Inside a hoist, a small wheel leads the 5 mm steel rope from the drum to the outlet. It must turn on a fixed, ground 12 mm bar and also slide along it, 14 each way, as the rope wanders over the drum.

Datum is the bar's axis. The rope's centre leaves level, 40 above it. A second 12 mm bar runs parallel, 52 above, so the rope passes between them. Two acetal cheeks, 20 apart, slide on both bars; nothing drives them, and the wheel pushes them along. Plan on a bought PTFE-lined bush, 12 × 14 × 15 long.

The rope bends by about 24° here and presses the wheel down with 0.4 kN, at most 0.6. It runs at 35 m/min for up to 40% of a shift. The rope must not jump off when it goes slack. No oil, 5 to 40 °C, 200 a year.

A ball bearing would turn well but not slide, so the plain bush suits both motions. Its pressure is 600 / (12 × 15) = 3.3 MPa at about 140 rpm, which is light duty for a dry lining.

The wheel is acetal, which does not wear the rope. Acetal runs poorly on acetal when dry, but the cheeks weigh only about 0.1 kg together and slide freely, so they press on the wheel with less than a newton and need no oil. It is turned from rod.

The rope's height fixes the pitch diameter at 80. I make the outside 88. The rope then lies 1.5 below the rim, and the rim passes 2 mm under the upper bar, so a slack 5 mm rope cannot climb out. The groove has a 2.7 radius floor and 20° flanks.

The width is 19.6, which leaves 0.4 between the cheeks. The bore is 13.92, tight by 0.08 on the bush; 20 K of warming takes only about 0.03 of that.

CAD program (FreeCAD, mm):

```python
"""Guide pulley."""

import math
import FreeCAD as App
import Part
from FreeCAD import Vector

ACETAL_FIT = 0.08
ROPE_D = 5
GROOVE_R, GROOVE_FLARE = 2.7, 20
PULLEY, PULLEY_BUSH = (80, 88, 19.6), (12, 14, 15)


def outline(points):
    """A closed sketch; a point with a third number is reached by an arc of that radius."""
    edges = []
    for a, b in zip(points, points[1:] + points[:1]):
        start, end = Vector(a[0], 0, a[1]), Vector(b[0], 0, b[1])
        if len(b) > 2:
            chord = end - start
            sagitta = abs(b[2]) - math.sqrt(b[2] ** 2 - (chord.Length / 2) ** 2)
            side = Vector(-chord.z, 0, chord.x).normalize()
            middle = (start + end) * 0.5 + side * math.copysign(sagitta, b[2])
            edges.append(Part.Arc(start, middle, end).toShape())
        else:
            edges.append(Part.LineSegment(start, end).toShape())
    return Part.Face(Part.Wire(edges))


def half_section(points, edge=0.5):
    """The (radius, height) section of a turned piece, drawn anticlockwise, with its square outside corners chamfered."""
    corners = []
    for a, b, c in zip(points[-1:] + points, points, points[1:] + points[:1]):
        come = Vector(b[0] - a[0], b[1] - a[1], 0)
        go = Vector(c[0] - b[0], c[1] - b[1], 0)
        shortest = min(come.Length, go.Length)
        come.normalize()
        go.normalize()
        if edge and b[0] and come.cross(go).z > 0.9 and shortest > 2.2 * edge:
            corners.append((b[0] - come.x * edge, b[1] - come.y * edge))
            corners.append((b[0] + go.x * edge, b[1] + go.y * edge))
        else:
            corners.append(b)
    return outline(corners)


def ring_section(bore, outside, height, edge=0.5, foot=0):
    return half_section([(bore / 2, foot), (outside / 2, foot), (outside / 2, foot + height), (bore / 2, foot + height)], edge)


def rope_groove(pitch_d, outside_d):
    """The section of a sheave's groove: a round floor between two flared flanks."""
    flare, middle = math.radians(GROOVE_FLARE), (pitch_d - ROPE_D) / 2 + GROOVE_R
    r, z, rim = middle - GROOVE_R * math.sin(flare), GROOVE_R * math.cos(flare), outside_d / 2 + 1
    mouth = z + (rim - r) * math.tan(flare)
    return outline([(r, -z, -GROOVE_R), (rim, -mouth), (rim, mouth), (r, z)])


pitch_d, outside_d, width = PULLEY
ring = ring_section(PULLEY_BUSH[1] - ACETAL_FIT, outside_d, width, foot=-width / 2)
pulley = ring.revolve(Vector(0, 0, 0), Vector(0, 0, 1), 360)
groove = rope_groove(pitch_d, outside_d).revolve(Vector(0, 0, 0), Vector(0, 0, 1), 360)
pulley = pulley.cut(groove)

result = pulley
Part.show(result)
```
